Under a drone's deck hangs a small voltage regulator, and a radio receiver lies right below it. A cover over the regulator's parts should keep its electrical noise from the receiver and loose leads off its joints.
- Board: 40 x 30 mm. Its parts stand up to 5 mm high on the covered side. A rim 2 mm wide and the four corners, 11 mm square, are free of parts and joints there.
- Four M3 screws at x = ±15, y = ±10 mm from the board's centre pass through cover, board and deck. The cover takes their heads and presses the board home.
- Four leads, up to 1.6 mm thick, leave over the edge at y = -15 mm, between x = -7 and 7 mm. They lie on the board.
- Dry air, up to 40 °C outside.
- Yearly need: 200, with no press tools.

The screws clamp through the cover, so it needs solid corners as well as a thin shell. A folded sheet box would want separate spacers there. I mill it from 6061-T6 plate as one open box and anodise it. It has no bond to the board's ground, so how well it screens is to be tested.

Its outline is the board's, 40 x 30 mm, and it is 7 mm high. Floor and walls are 1.2 mm, which leaves 5.8 mm inside for parts of 5 mm. A solid block stays in each corner round a 3.4 mm hole, and carries the screw's force straight to the board. The pocket's corners are rounded to 1.6 mm for the cutter.

In the wall at y = -15 a notch 16 mm wide and 4 mm deep, open towards the board, lets all four leads out side by side.

The part in CadQuery (millimetres):

```python
"""Regulator shield. Open side up, as it hangs under the deck; the board lies on it with its parts down. z = 0 is the outer face of its floor."""

import cadquery as cq

PLATE_R = 2
M3_CLEAR = 3.4
RAIL_R = 1.6
HOUSING_SCREW_X = 15
HOUSING_SCREW_YS = (106, 126)
REGULATOR, CAN_H, CAN_WALL, CAN_NOTCH = (40, 30, 1.6), 7, 1.2, (16, 4)
REGULATOR_Y = sum(HOUSING_SCREW_YS) / 2
SIDES = (-1, 1)


def both(x, y):
    return [(s * x, y) for s in SIDES]


HOUSING_SCREWS = [p for y in HOUSING_SCREW_YS for p in both(HOUSING_SCREW_X, y)]
REGULATOR_HOLES = [(x, y - REGULATOR_Y) for x, y in HOUSING_SCREWS]

x, y = REGULATOR[0] / 2 - CAN_WALL, REGULATOR[1] / 2 - CAN_WALL
u, v = (abs(c) - 3.2 for c in REGULATOR_HOLES[0])
floor = cq.Workplane("XY", origin=(0, 0, CAN_WALL))
cavity = (
    floor.rect(2 * u, 2 * y)
    .extrude(CAN_H)
    .union(floor.rect(2 * x, 2 * v).extrude(CAN_H))
    .edges("|Z")
    .fillet(RAIL_R)
)

# way for the leads
notch = cq.Workplane("XY", origin=(0, -REGULATOR[1] / 2, CAN_H)).box(
    CAN_NOTCH[0], 4 * CAN_WALL, CAN_NOTCH[1], centered=(True, True, False)
).translate((0, 0, -CAN_NOTCH[1]))

holes = cq.Workplane("XY").pushPoints(REGULATOR_HOLES).circle(M3_CLEAR / 2).extrude(CAN_H)

can = (
    cq.Workplane("XY")
    .rect(*REGULATOR[:2])
    .extrude(CAN_H)
    .edges("|Z")
    .fillet(PLATE_R)
    .cut(cavity)
    .cut(notch)
    .cut(holes)
)

result = can
```
